Three of these idlers pass the torque between sun and ring in a small planetary gearbox. We need 9,000 a year.
- Sun: 18 teeth, 10.5 mm wide. Fixed ring: 72 teeth, 10 mm wide. Both module 0.6, 20 degrees; orbit radius 13.5 mm.
- Play 0.04 mm per mesh, half of it from this gear.
- It turns at 3,200 rpm on a needle cage 5 x 8 x 8 over a 5 mm ground pin, with the needles running directly in the gear.
- It sits in a carrier window 9.6 mm long, between two thrust washers 11 mm across and 0.5 mm thick. End play 0.2 mm.
- Peak load: 210 N at each of the two meshes, so 420 N on the needles.
- Gear and washers go into the window sideways as one greased set, and nothing may fall out.

An orbit of 13.5 mm less the sun's 5.4 mm leaves a pitch radius of 8.1 mm: 27 teeth. The sun mesh sees about 900 MPa at peak and the needles run in the bore, so both surfaces must be hard. I use 16MnCr5, turned, hobbed on its bore, case-hardened to 60 HRC, with the bore ground afterwards. The case stays thin because a tooth is only 0.92 mm thick at the pitch circle and needs a tough core.

The race is 8.01 mm, which gives the needles 0.005 to 0.019 mm of play with the bore to G6 and the pin within h5.

Flat ends would limit the gear to 8.4 mm. Recesses 11.1 mm across and 0.3 mm deep take part of each washer, so the gear is 9 mm wide. They are deeper than the 0.2 mm end play, so a washer can't slip out sideways and release the needles.

The part in CadQuery (millimetres):

```python
"""Planet."""

from math import acos, cos, degrees, pi, radians, sin, tan
import cadquery as cq

MODULE, PRESSURE_ANGLE, THINNED = 0.6, 20, 0.02  # 0.04 of play a mesh: 10 arcminutes at the output
PLANET_TEETH = 27
PLANET_W = 9
PIN_D = 5
NEEDLE_D = 1.5
RACE_D = PIN_D + 2 * NEEDLE_D + 0.01
WASHER_D = 11
WASHER_SEAT = 0.3
RECESS_D = WASHER_D + 0.1
PLANET_TIP = MODULE * (PLANET_TEETH + 2)


def polar(r, angle):
    return r * cos(radians(angle)), r * sin(radians(angle))


def flank(teeth, root, tip, thinned):
    """Points (radius, angle from the tooth's middle) up one involute flank, which runs radially under the base circle."""
    pitch = MODULE * teeth / 2
    base = pitch * cos(radians(PRESSURE_ANGLE))
    involute = lambda r: tan(acos(min(base / r, 1))) - acos(min(base / r, 1))
    radii = [root, base, pitch, tip]
    return [(r, degrees((pi * MODULE / 2 - thinned) / (2 * pitch) + involute(pitch) - involute(r))) for r in radii]


def gear(teeth):
    """The outline of a spur gear with a tooth on +x."""
    pitch = MODULE * teeth / 2
    side = flank(teeth, pitch - 1.2 * MODULE, pitch + 1.1 * MODULE, THINNED)
    outline = cq.Workplane("XY")
    for k in range(teeth):
        middle = 360 * k / teeth
        rising, falling = ([polar(r, middle + hand * angle) for r, angle in side] for hand in (-1, 1))
        outline = outline.lineTo(*rising[0]) if k else outline.moveTo(*rising[0])
        outline = (
            outline.lineTo(*rising[1])
            .threePointArc(rising[2], rising[3])
            .lineTo(*falling[3])
            .threePointArc(falling[2], falling[1])
            .lineTo(*falling[0])
        )
    return outline.close()


blank = (
    cq.Workplane("XY")
    .circle(PLANET_TIP / 2)
    .extrude(PLANET_W)
    .edges("%CIRCLE")
    .chamfer(0.3)
    .faces(">Z")
    .workplane()
    .cboreHole(RACE_D, RECESS_D, WASHER_SEAT)
    .faces("<Z")
    .workplane()
    .circle(RECESS_D / 2)
    .cutBlind(-WASHER_SEAT)
    .edges(cq.selectors.RadiusNthSelector(0))
    .chamfer(0.2)
)

result = blank.intersect(gear(PLANET_TEETH).extrude(PLANET_W))
```
